- Closes round windows in the cast arms of an industrial robot. The windows let out the casting core, and through two of them fitters later reach the cables.
- Datum: centre of a window, on the face of its pad.
- Window: 70 mm across. Pad: 114 mm across, flat; some pads are milled and some left as cast.
- Four M5 threads in the pad, on a 94 mm circle.
- Over two of the pads a cable conduit runs 9 mm above the face, and it moves little.
- It must keep out hands, fruit and the direct hose jet. The space behind may get damp, so no seal is asked for. The forearm drains by itself. The link arm below it has an open 46 mm hole in its other side, but no outlet lower than its lower window.
- No load beyond a push by hand.
- Quantity: 2,400 a year.

A flat disc does the job, and the conduit 9 mm above the face rules out anything tall, such as a domed cap or a handle. With 2 mm sheet and low button heads of 2.75 mm, the cover and its screws take 4.75 mm.

I cut it by laser from S235 and paint it to match the arm. A stamping die would also work at 2,400 a year, but the disc has only five contours and nests with other sheet parts.

The diameter is 112, just inside the 114 mm pad, so no edge stands over to catch a hose or sleeve. The four 5.5 holes on the 94 circle leave 9 mm of metal toward the window and 6 mm toward the rim. The screws are 66 mm apart, and over that span 2 mm sheet lies down well enough for an unsealed joint, even on a cast face.

The link arm doesn't drain as drawn: with the arm upright, water can stand about 300 mm deep over the lower hub before it reaches the window. A seal under the cover wouldn't cure that, as the hole in the other side stays open. Before the arm is made, its casting needs two 6 mm drain holes, like the forearm's: one through the front wall and one through the rear wall, each at the cavity's lowest point on that side. The round top of the hub parts the cavity's floor in two, and with the front hole alone about 70 mm of water would stay at the rear with the arm upright, and more when it leans back.

The model, in build123d:

```python
"""Access cover."""

from math import cos, radians, sin, tan
from typing import NamedTuple
from build123d import *

CLEAR = {3: 3.4, 4: 4.5, 5: 5.5, 6: 6.6, 8: 9, 10: 11, 12: 13.5, 16: 17.5, 24: 26}
DRILL_POINT = 118
LEAD_IN = 0.6
CENTRE = ((0, 0),)


def polar(r, angle):
    return r * cos(radians(angle)), r * sin(radians(angle))


def circle_of(d, count, start=None):
    """Spots on a pitch circle; without a start they straddle the x axis."""
    return [polar(d / 2, (180 / count if start is None else start) + 360 * k / count) for k in range(count)]


class Seat(NamedTuple):
    """A round face or bore. The plane is its floor, and metal is taken from depth above it."""
    plane: Plane
    d: float
    depth: float
    inner: float = 0
    mouth: float = 0  # a bore that fits: the height of its chamfered mouth
    spots: list = CENTRE


class Pad(NamedTuple):
    """An oblong face. The plane is its floor, and metal is taken from depth above it."""
    plane: Plane
    length: float
    width: float
    depth: float
    spots: list = CENTRE
    corner: float = 10


class Bolts(NamedTuple):
    size: int
    circle: float
    count: int
    gaps: tuple = ()  # places that are left out

    def turned(self, angle):
        return [spot for k, spot in enumerate(circle_of(self.circle, self.count, 180 / self.count + angle)) if k not in self.gaps]

    @property
    def spots(self):
        return self.turned(0)


COVER = 112
COVER_SHEET = 2
COVER_SCREWS = Bolts(5, 94, 4)


def outline(points):
    """A polygon. A third number on a point rounds that corner."""
    with BuildSketch() as sketch:
        Polygon(*[p[:2] for p in points], align=None)
        for x, y, radius in (p for p in points if len(p) > 2):
            fillet(sketch.vertices().sort_by_distance((x, y))[0], radius)
    return sketch.sketch


def disc(d, spots=CENTRE):
    with BuildSketch() as sketch, Locations(*spots):
        Circle(d / 2)
    return sketch.sketch


def oblong(length, width, radius=0, spots=CENTRE):
    with BuildSketch() as sketch, Locations(*spots):
        RectangleRounded(length, width, radius) if radius else Rectangle(length, width)
    return sketch.sketch


def turn(points, plane=Plane.XY, mode=Mode.ADD):
    """Revolves a profile of (radius, z) about the plane's normal."""
    revolve(Plane(plane.origin, plane.x_dir, -plane.y_dir) * outline(points), Axis(plane.origin, plane.z_dir), mode=mode)


def hole_profile(h):
    core, bottom = h.core / 2, h.core_depth + h.through
    points = [(0, 0.5), (h.sink[0] / 2, 0.5), (h.sink[0] / 2, -h.sink[1]), (h.d / 2, -h.sink[1])] if h.sink[0] else [(0, 0.5), (h.d / 2, 0.5)]
    if h.through:
        return points + [(h.d / 2, -bottom), (0, -bottom)]
    if bottom > h.depth:
        points += [(h.d / 2, -h.depth), (core, -h.depth)]
    return points + [(core, -bottom), (0, -bottom - core / tan(radians(DRILL_POINT / 2)))]


def seat_profile(s):
    a, b, top = s.inner / 2, s.d / 2, s.depth + 0.5
    wall = [(b, s.mouth - LEAD_IN), (b + LEAD_IN, s.mouth), (b + LEAD_IN, top)] if s.mouth else [(b, top)]
    return [(a, 0), (b, 0), *wall, (a, top)]


def cutter(cut):
    """What one hole, seat or pad takes away, about its own origin."""
    with BuildPart() as part:
        if isinstance(cut, Pad):
            extrude(oblong(cut.length, cut.width, cut.corner), cut.depth + 0.5)
        else:
            turn(seat_profile(cut) if isinstance(cut, Seat) else hole_profile(cut))
    return part.part


def machine(*cuts):
    for cut in cuts:
        tool = cutter(cut)
        with Locations(*[cut.plane.location * Pos(x, y) for x, y in cut.spots]):
            add(tool, mode=Mode.SUBTRACT)


def plate(blank, thickness, *cuts):
    with BuildPart() as part:
        extrude(blank, thickness)
        machine(*cuts)
    return part.part


def cover_blank():
    return disc(COVER) - disc(CLEAR[COVER_SCREWS.size], COVER_SCREWS.spots)


result = plate(cover_blank(), COVER_SHEET)
```
